A six-seat motion ride stands on a low rectangular base, 1,715 mm long and 1,400 mm wide outside. This part is one long side of it.

- It meets an end member 50 mm wide and 40 mm high at each corner, flush outside, above and below.
- Cross members 40 mm high butt against its inner face. Measured from its middle, they lie at −305, −100, 305 and 520 mm.
- A foot stands under each corner, 1,600 mm apart along the side. 
- Inboard girders take most of the load. About 1 kN reaches this side between its feet.
- Sheet lies on the frame, so the top must be flat.
- Indoors, with some oil about. 120 a year.

The side has to close a flat frame and carry a modest bending load. Rectangular tube does both from stock, with only two saw cuts.

The tube is 50 × 40 × 3 mm in S355, laid flat to match the end members. With 1 kN at the middle of 1,600 mm, the moment is 400 N·m. Divided by a section modulus of 5,890 mm³, that is 68 MPa.

Both ends are mitred at 45°. The outer edge is 1,715 mm long and the inner edge 1,615 mm. A square butt would leave one tube open at each corner, where oil and dirt could get in; the mitre closes both tubes with one weld.

There are no holes. The cross members butt against the plain inner wall and are placed by the welding jig.

The model, in build123d:

```python
"""Base side."""

import math
from build123d import *

SIDES = (1, -1)
RAIL = (50, 40, 3, 4)
BASE_L = 1715
section = RAIL
length = BASE_L - RAIL[0]
mitre = 45
bevel = 0

w, h, wall, r = section
with BuildPart() as part:
    with BuildSketch(Plane.YZ):
        RectangleRounded(w, h, r)
        RectangleRounded(w - 2 * wall, h - 2 * wall, r - wall, mode=Mode.SUBTRACT)
    extrude(amount=length / 2 + w, both=True)
    for s in SIDES:
        normal = (s, math.tan(math.radians(mitre)), -math.tan(math.radians(bevel)) * (s > 0))
        split(bisect_by=Plane((s * length / 2, 0, 0), z_dir=normal), keep=Keep.BOTTOM)

result = part.part
```
